A robot's forearm ends in an aluminium tube, and in front of it sits the reducer that rolls the wrist. Design the piece between them. Datum: the tube's front face, positive forward.

- Tube: Ø104, with a Ø99.97 spigot, 2.1 mm high, behind the datum.
- On an 84 mm circle the tube has M5 tie screws from the front at 0, 30, 150, 180, 210 and 330°, and M5 threads at 120 and 300°.
- Reducer: seat at 19 mm, pilot Ø72 behind it, flange Ø93 × 8, twelve M3 screws on 84 mm from 15° in 30° steps. The flange is notched over the tie screws only.
- A turning flange starts at 39 mm. A gauge on it needs a mark at radius 49.75 mm, 229°.
- With the tie screws loose, this piece must stay on the tube.
- Peak loads: 96 N m of roll, 210 N m of bending.
- IP65 area; 400 a year.

Twelve M3 screws have to carry the whole wrist. Bending loads the worst of them with 4 × 210 / (12 × 0.084) = 830 N. Roll asks for more: at a friction of 0.15 it takes 96 / (0.15 × 12 × 0.042) = 1270 N in each screw, and the joint must be preloaded above that. Such small threads want steel, so the ring is C45, turned from tube and blackened.

At the rear a Ø100 bore centres it on the spigot. A 72 mm bore, 19 mm long, takes the reducer's pilot. In front a rim with a 94 mm bore surrounds the reducer's flange and ends at 38.5 mm, 0.5 mm short of the turning flange.

Eight counterbored holes take the M5 screws. Their heads lie 0.5 mm below the seat, because the reducer's flange covers two of them. These two hold the ring on the tube when the tie screws are loose. A dimple of Ø3 in the front rim is the gauge's mark. The outside is flush with the tube, with one shallow groove.

CAD program (build123d, mm):

```python
"""A4 ring; A4 is the wrist's roll. z points forward, and the datum, the tube's front face, is at z = 310."""

import math
from dataclasses import dataclass
from build123d import *

LEAD = 0.5  # lead-in chamfers
PITCH = {3: 0.5, 4: 0.7, 5: 0.8, 6: 1, 8: 1.25, 10: 1.5, 12: 1.75, 16: 2}
FINE = {10: 1, 12: 1.5, 16: 1.5, 20: 1.5, 32: 1.5}  # plugs, glands and sockets
CLEAR = {3: 3.4, 4: 4.5, 5: 5.5, 6: 6.6, 8: 9, 12: 13.5}
HEAD = {3: 5.5, 4: 7, 5: 8.5, 6: 10, 8: 13, 10: 16}  # ISO 4762
PX = (1, 0, 0)
NX = (-1, 0, 0)
PY = (0, 1, 0)
PZ = (0, 0, 1)
NZ = (0, 0, -1)


def at(x, y, z, way=PZ):
    """A place whose z axis points along way."""
    return Location(Plane((x, y, z), x_dir=PY if way in (PX, NX) else PX, z_dir=way))


def polar(radius, angle):
    return radius * math.cos(math.radians(angle)), radius * math.sin(math.radians(angle))


def round_of(place, pcd, angles):
    return [place * Pos(*polar(pcd / 2, a)) for a in angles]


def circle_of(place, pcd, count, start=0):
    return round_of(place, pcd, [start + k * 360 / count for k in range(count)])


def radial(angle, radius, z, aside=0):
    """A place that looks away from the z axis."""
    return Rot(0, 0, angle) * at(radius, aside, z, PX)


@dataclass(frozen=True)
class Reducer:
    """The flange stands on z = 0; the output looks up, the input down."""
    flange: tuple  # diameter, thickness
    bolts: tuple  # circle, count, thread
    back: tuple  # diameter and depth below the flange
    front: tuple  # diameter and height of the nose
    output: tuple  # diameter and height of the output face
    output_bolts: tuple  # circle, count, thread
    inlet: tuple  # diameter, bore and lower end of the input
    dowel: tuple  # diameter, distance and angle of the dowel that clocks the output
    seal: tuple = ()  # shaft, outside and width of a shaft seal in the case
    grease: tuple = (0, ())  # circle and angles of the grease holes in its back

    def holes(self, place):
        return circle_of(place, *self.bolts[:2], 180 / self.bolts[1])

    def output_holes(self, place):
        return circle_of(place * Pos(0, 0, self.output[1]), *self.output_bolts[:2], 180 / self.output_bolts[1])

    def dowel_hole(self, place):
        return place * Pos(*polar(*self.dowel[1:]), self.output[1])

    def seal_seat(self, place):
        """It looks into the case: from the nose if the seal runs on the output, else from the back."""
        return place * (at(0, 0, self.front[1], NZ) if self.seal[0] == self.output[0] else at(0, 0, -self.back[1]))

    def grease_holes(self, place):
        return round_of(place * Pos(0, 0, -self.back[1]), *self.grease)


A4_REDUCER = Reducer((93, 8), (84, 12, 3), (72, 25), (74, 15), (62, 19), (46, 8, 4), (34, 21, -31), (4, 23, 0), seal=(62, 70, 5))
A4_SEAT = 329  # along the forearm


@dataclass
class Cut:
    """A feature cut at each of its places; a place lies on the finished face and looks at the tool."""
    kind: str
    name: str
    places: list
    d: float = 0
    depth: float = 0
    stock: float = 0  # metal above the place
    open: float = 0  # diameter that is free already, or that stays
    size: tuple = ()  # length, width and corner radius of an oblong; radius, half angle and width of an arc about the place
    through: bool = False
    pitch: float = 0
    lead: bool = False
    point: float = 140  # of the drill

    def drilled(self):
        """Diameter and full depth of the drilled hole."""
        if self.kind == "tap":
            return round(self.d - self.pitch, 1), self.depth + (0 if self.through else 2.5 * self.pitch)
        return (self.d - 0.2, self.depth + (0 if self.through else 1)) if self.kind == "ream" else (self.d, self.depth)

    def room(self):
        if self.kind == "arc":
            return Solid.extrude(Pos(0, 0, -self.depth) * arc_slot(*self.size), (0, 0, self.depth + self.stock))
        if self.size:
            outline = Face(Wire.make_rect(*self.size[:2]))
            outline = outline.fillet_2d(self.size[2], outline.vertices())
            return Solid.extrude(Pos(0, 0, -self.depth) * outline, (0, 0, self.depth + self.stock))
        if self.kind == "back":
            return spun([(self.open, -self.depth), (self.d, -self.depth), (self.d, -self.depth - self.stock), (self.open, -self.depth - self.stock)])
        if self.lead:
            return spun([(0, 0), (self.d + 2 * LEAD, 0), (self.d, -LEAD), (self.d, -self.depth), (0, -self.depth)])
        points = [(0, self.stock), (self.d, self.stock), (self.d, -self.depth)]
        if self.kind in ("face", "pocket", "seat", "undercut") or self.through:
            return spun(points + [(0, -self.depth)])
        d, depth = self.drilled()
        return spun(points + ([(d, -self.depth), (d, -depth)] if d < self.d else []) + [(0, -depth - d / 2 / math.tan(math.radians(self.point / 2)))])


def pocket(name, place, d, depth, open=0, stock=0):
    return Cut("pocket", name, place if isinstance(place, list) else [place], d, depth, stock, open)


def drill(name, places, d, depth, through=True, stock=0):
    return Cut("drill", name, places, d, depth, stock, through=through)


def tap(name, places, d, depth, through=False, fine=False, stock=0):
    return Cut("tap", name, places, d, depth, stock, through=through, pitch=(FINE if fine else PITCH)[d])


def notch(name, place, stock=0):
    """The dimple that a gauge's feeler finds when the axis stands at its mastering angle."""
    return drill(name, [place], 3, 0.5, through=False, stock=stock)


def sunk(name, places, screw, depth, length):
    """Counterbored holes for cap screws."""
    return [drill(name, places, CLEAR[screw], length), pocket(name + ", heads", places, HEAD[screw] + 0.5, depth, CLEAR[screw])]


def machine(cuts):
    """Takes the features off the part that is being built."""
    if cuts:
        add([place * room for cut in cuts for room in [cut.room()] for place in cut.places], mode=Mode.SUBTRACT)


def spun(points):
    """A solid about z from (diameter, z) points."""
    return Solid.revolve(Face(Wire.make_polygon([(d / 2, 0, z) for d, z in points])), 360, Axis.Z)


def steps(z, *rounds):
    """(diameter, z) points of cylinders that follow each other from z, each given as (diameter, its end)."""
    points = []
    for d, end in rounds:
        points += [(d, end)] if (d, z) in points else [(d, z), (d, end)]
        z = end
    return points


@dataclass
class Turned:
    """Outside and bore as (diameter, z) points, both with z rising; every outside corner is broken."""
    outside: list
    inside: list = ()
    edge: float = LEAD

    def outline(self):
        corners = [Vector(d / 2, z) for d, z in [*self.outside, *(self.inside or [(0, self.outside[0][1]), (0, self.outside[-1][1])])[::-1]]]
        points = []
        for before, corner, after in zip(corners[-1:] + corners, corners, corners[1:] + corners[:1]):
            a, b = corner - before, after - corner
            if self.edge and corner.X > 0 and a.normalized().cross(b.normalized()).Z > 0.999:
                edge = min(self.edge, 0.4 * a.length, 0.4 * b.length)
                points += [corner - a.normalized() * edge, corner + b.normalized() * edge]
            else:
                points.append(corner)
        return [(round(2 * p.X, 3), round(p.Y, 3)) for p in points]


def turn(profile, place=Location()):
    """Revolves the profile into the part that is being built."""
    with BuildSketch(Plane(place * Plane.XZ.location)) as half:
        Polygon(*[(d / 2, z) for d, z in profile.outline()], align=None)
    revolve(half.sketch, Axis(place))


def arc_slot(radius, half, width):
    """It lies across the x axis, and has round ends."""
    with BuildSketch() as slot:
        SlotArc(Edge.make_circle(radius, start_angle=-half, end_angle=half), width)
    return slot.sketch.face()


TIE_PCD = 84
TIE_ANGLES = (0, 30, 150, 180, 210, 330)
TUBE_D = 104
BAND_REAR = 308
BAND_FRONT = 348.5
SPIGOT_D, TUBE_FRONT = 100, 310  # centres the ring on the tube
RING_ANGLES = (120, 300)
A4_GAUGE_R, A4_GAUGE_ANGLE = 49.75, 229  # A4 is mastered at 0
BAND = Turned(steps(BAND_REAR, (TUBE_D, BAND_FRONT)), steps(BAND_REAR, (SPIGOT_D, TUBE_FRONT), (A4_REDUCER.back[0], A4_SEAT), (94, BAND_FRONT)))
BAND_GROOVE = (103, 324, 1)  # floor, start, width
BAND_JIG = [Cut("drill", "Marks", [radial(angle, TUBE_D / 2, 345) for angle in (155, 241)], 3, 1, stock=0.5, point=118)]
TIE_HEADS, RING_HEADS = [round_of(at(0, 0, A4_SEAT), TIE_PCD, angles) for angles in (TIE_ANGLES, RING_ANGLES)]
BAND_CUTS = [*sunk("Tie and ring screws", TIE_HEADS + RING_HEADS, 5, 5.5, A4_SEAT - TUBE_FRONT), tap("Reducer threads", A4_REDUCER.holes(at(0, 0, A4_SEAT)), 3, 9),
             notch("A4 notch", at(*polar(A4_GAUGE_R, A4_GAUGE_ANGLE), BAND_FRONT))]
profile = BAND
cuts = BAND_CUTS + BAND_JIG
groove = BAND_GROOVE

with BuildPart() as piece:
    turn(profile)
    if groove:
        floor, start, width = groove
        add(spun([(floor, start), (floor + 10, start), (floor + 10, start + width), (floor, start + width)]), mode=Mode.SUBTRACT)
    machine(cuts)

result = piece.part
```
